This member crosses a drone's frame at the nose, and again at the tail, and holds the arm of one rotor at its middle. One drawing should serve both ends.

Datum: middle of the underside; x along the beam, z up.
- Corner blocks below: M6 threads at x = ±102 and ±132, screwed from above.
- Arm mount outside and backing plate inside, 20 mm apart: four M5 through bolts at x = ±30, z = 12 and 44.
- At the nose an 8 mm loom with its plugs passes through at x = 0, z = 15. At the tail it comes down the screw hole at x = -132, runs along inside the beam and leaves through the outer face at the same x = 0, z = 15.
- Decks on top, at z = 55: M3 at x = ±40 and ±70.
- Battery cradle, inner face: M5 at x = ±114, z = 14 and 44. Pump bracket, outer face: M5 at x = ±64, same heights.
- End ties, outer face: M5 at x = ±152, z = 16 and 40, into a tapped plug glued in each end, which also keeps the box square.
- Room: x = ±168, where the main switch reaches in at the tail; the nose cover leaves ±172.
- The rotor twists each half with 72 N m.
- 200 a year, outdoors.

Twist decides the section. A closed 20 × 55 mm box with 3 mm walls sees 72,000 / (2 × 17 × 52 × 3) = 14 MPa of shear; even four times that at the edge of a hole is harmless. An open channel of the same wall would see over 250 MPa.

It is 6063-T6 box section, sawn to 328 mm, drilled and tapped in a jig, then anodised. One hole pattern covers nose and tail: the beam is turned half round, and the nose simply leaves the cradle and pump holes empty.

The corner screws clamp the floor only, through 13 mm holes in the top wall. The arm's bolts pass through both walls, so mount and backing plate grip the box between them. The loom's hole is 20 mm, which leaves room for an edge liner. Cradle and bracket holes are 7 mm, for M5 rivet nuts, since 3 mm is too thin to tap M5.

CAD program (FreeCAD, mm):

```python
"""Cross beam, drawn at its place in the tail: the brief's datum lies at (0, 311, 594), and +y is outward."""

import FreeCAD as App
import Part
from FreeCAD import Vector

END_Z = 601
FRAME_Z, BOX_W, BOX_H, BOX_WALL = 594, 20, 55, 3
FRAME_TOP = FRAME_Z + BOX_H
BEAM_Y = 311
BEAM_HALF = 164
BOLT_PITCH = 30
BEAM_BOLTS = (132, 132 - BOLT_PITCH)
RIVET_D = 7
LOW_ROW, HIGH_ROW = 610, 634  # heights of the tie screws that enter the beam
TIE_X = 152
TIE_Z = (LOW_ROW, HIGH_ROW)
MOUNT_SCREWS = [(x, z) for x in (-30, 30) for z in (5, 37)]
DECK_SCREWS = (-70, -40, 40, 70)
TAB_SCREW_Z = (608, 638)
CRADLE_SCREWS = [(114, z) for z in TAB_SCREW_Z]
TRAY_SCREWS = [(64, z) for z in TAB_SCREW_Z]
CLEAR = {5: 5.5, 6: 6.6}
Y, Z = Vector(0, 1, 0), Vector(0, 0, 1)
SIDES = (1, -1)


def bore(d, at, way, depth):
    return Part.makeCylinder(d / 2, depth, Vector(*at), way)


def box_tube():
    outer = Part.makeBox(2 * BEAM_HALF, BOX_W, BOX_H, Vector(-BEAM_HALF, BEAM_Y - BOX_W / 2, FRAME_Z))
    inner = Part.makeBox(2 * BEAM_HALF, BOX_W - 2 * BOX_WALL, BOX_H - 2 * BOX_WALL,
                         Vector(-BEAM_HALF, BEAM_Y - BOX_W / 2 + BOX_WALL, FRAME_Z + BOX_WALL))
    return outer.cut(inner)


KEY_WAY = 13


def bolted_down(x, y):
    """A screw hole in a box tube's floor, and the way in for its head and key."""
    return [bore(KEY_WAY, (x, y, FRAME_TOP), -Z, BOX_WALL + 5), bore(CLEAR[6], (x, y, FRAME_Z), Z, BOX_WALL + 1)]


BEAM_OUT, BEAM_IN = BEAM_Y + BOX_W / 2, BEAM_Y - BOX_W / 2
BEAM_CABLE_Z, BEAM_WAY = END_Z + 8, 20
BEAM_HOLES = [*(hole for x in BEAM_BOLTS for side in SIDES for hole in bolted_down(side * x, BEAM_Y)),
              *(bore(3, (x, BEAM_Y, FRAME_TOP), -Z, BOX_WALL + 2) for x in DECK_SCREWS),  # threads stand at their major diameter
              *(bore(CLEAR[5], (x, BEAM_OUT, END_Z + z), -Y, BOX_W + 1) for x, z in MOUNT_SCREWS),
              *(bore(RIVET_D, (side * x, BEAM_IN, z), Y, BOX_WALL + 2) for x, z in CRADLE_SCREWS for side in SIDES),
              *(bore(RIVET_D, (side * x, BEAM_OUT, z), -Y, BOX_WALL + 2) for x, z in TRAY_SCREWS for side in SIDES),
              *(bore(CLEAR[5], (side * TIE_X, BEAM_OUT, z), -Y, BOX_WALL + 2) for z in TIE_Z for side in SIDES),
              bore(BEAM_WAY, (0, BEAM_OUT, BEAM_CABLE_Z), -Y, BOX_W + 1)]

beam = box_tube().cut(BEAM_HOLES)

result = beam
Part.show(result)
```
